On a quadcopter whose arms can be replaced, this piece holds a left and right arm down on the floor plate. Measure x and y from the craft's middle, and height from the arms' top faces.

- M3 screws come up through the arms at (31.7, ±15) and (27.2, ±5.5). They must tighten from below alone, since wiring and a roof plate lie above.
- A 5 mm standoff stands over each outer screw, its foot 3.5 mm above the arms; the screw runs on into it.
- A motor lifts each arm with 13 N, 83 mm beyond the outer screw. The inner screw is 10.5 mm further in, so the outer one holds down 116 N.
- Two capacitor legs, 0.6 mm thick, end 2.1 mm above the arms at (23.2, ±2.5). Stay 1 mm clear of them sideways.
- The front pair of arms takes the same piece turned half round.
- 1,000 a year, at low cost.

Screws that tighten only from below need nuts that cannot turn, so the plate carries four M3 press nuts in 4.2 mm holes. Their heads are 1.5 mm high. With a 2 mm plate that makes the 3.5 mm at which the standoffs' feet sit.

I rout it from phenolic laminate: it needs no tooling and costs little. The 116 N at an outer screw presses the nut's 6.3 mm head on the rim of its hole, about 17 mm², which is 7 MPa.

The outline is 13.4 x 38.6 mm, enough to surround both screws of each arm. A V-shaped notch in the inner edge passes the capacitor's legs with about 1.2 mm to spare. Only the rear plate needs the notch, but cutting it in both keeps a single part.

The part in CadQuery (millimetres):

```python
"""Clamp plate."""

from math import atan2, cos, degrees, radians, sin
import cadquery as cq

MOTOR_X, MOTOR_Y = 67.5, 90
CORNERS = [(1, 1), (-1, 1), (1, -1), (-1, -1)]  # motors 1 to 4: rear right, front right, rear left, front left
MIDDLE_X = 31.7
POST_Y = 15
CLINCH_HOLE = 4.2
PLATE = 2
CLAMP_EDGE = [(27.5, 0, 2), (23.3, 4.6, 1.5), (23.3, 9, 4), (28, 19.3, 3.5), (36.7, 19.3, 3.5), (36.7, 0, 0)]  # notched clear of the capacitor's legs
ARM_ANGLE = degrees(atan2(MOTOR_Y - POST_Y, MOTOR_X - MIDDLE_X))
ROOT_PITCH = 10.5
MIDDLE_POSTS = [(sx * MIDDLE_X, sy * POST_Y) for sx, sy in CORNERS]
ROOT_HOLES = [(sx * (MIDDLE_X - ROOT_PITCH * cos(radians(ARM_ANGLE))), sy * (POST_Y - ROOT_PITCH * sin(radians(ARM_ANGLE)))) for sx, sy in CORNERS]


def outline(corners, height):
    """A polygon plate whose corners (x, y, radius) are rounded."""
    body = cq.Workplane("XY").polyline([corner[:2] for corner in corners]).close().extrude(height)
    for x, y, radius in corners:
        if radius:
            body = body.edges(cq.selectors.NearestToPointSelector((x, y, height / 2))).fillet(radius)
    return body


def both_sides(half):
    """A half outline and its mirror image about the x axis."""
    return [c for c in half if c[1] or c[2]] + [(x, -y, r) for x, y, r in reversed(half) if y]


plate = (
    outline(both_sides(CLAMP_EDGE), PLATE)
    .faces(">Z")
    .workplane(origin=(0, 0, PLATE))
    .pushPoints([(x, y) for x, y in MIDDLE_POSTS + ROOT_HOLES if x > 0])
    .hole(CLINCH_HOLE)
)

result = plate
```
